- Job: one side of the square floor frame under a pop-up prop. Four sides make a frame 300 x 300 mm outside.
- Datum: middle of the side, on its centreline.
- Ends: each meets the next side at a right angle, with the outer corners 150 mm from the datum.
- Top: 25 mm above the floor. On one side, a 25 mm square mast stands at the datum; on the opposite side, a rubber stop lands.
- Load: the mast rocks across its rail with up to 195 N m at each hard stop, shared by the rail's two halves.
- Life: 40,000 shots, screwed to a wooden stage.
- Environment: damp air and water mist.
- Quantity: 400 a year.

The mast tries to twist the rail, with about 97 N m in each half. That calls for a closed section. A 25 mm square tube with 2.5 mm walls encloses 506 mm² at mid-wall, so the shear stress is 97,500 / (2 x 506 x 2.5) = 39 MPa. A 25 x 25 x 3 mm angle would see about 690 MPa and yield.

Mild steel S235 is strong enough and welds easily. The tube is sawn with a 45° mitre at both ends, 300 mm long on the outer face and 250 mm on the inner. One piece then serves all four sides, and the corners close without caps.

Welding seals the frame, so each rail has a 4 mm vent hole. It goes through the underside only, where mist does not settle and nobody sees it.

CAD program (build123d, mm):

```python
"""Base rail."""

from build123d import *

TUBE, WALL, INNER_R = 25, 1.5, 0.5
STAND_WALL = 2.5  # the mast's foot and the rail under it take the jolt of both stops
BASE = 300
VENT = 4  # lets the welded base breathe


def square_tube(size, wall=WALL):
    with BuildSketch() as section:
        RectangleRounded(size, size, wall + INNER_R)
        RectangleRounded(size - 2 * wall, size - 2 * wall, INNER_R, mode=Mode.SUBTRACT)
    return section.sketch


with BuildPart() as part:
    extrude(Plane.YZ * square_tube(TUBE, STAND_WALL), amount=BASE / 2, both=True)
    for way in (1, -1):
        split(bisect_by=Plane(origin=(way * (BASE - TUBE) / 2, 0, 0), z_dir=(way, -1, 0)), keep=Keep.BOTTOM)
    with Locations((0, 0, -TUBE / 2)):
        Cylinder(VENT / 2, 4 * STAND_WALL, mode=Mode.SUBTRACT)

result = part.part
```
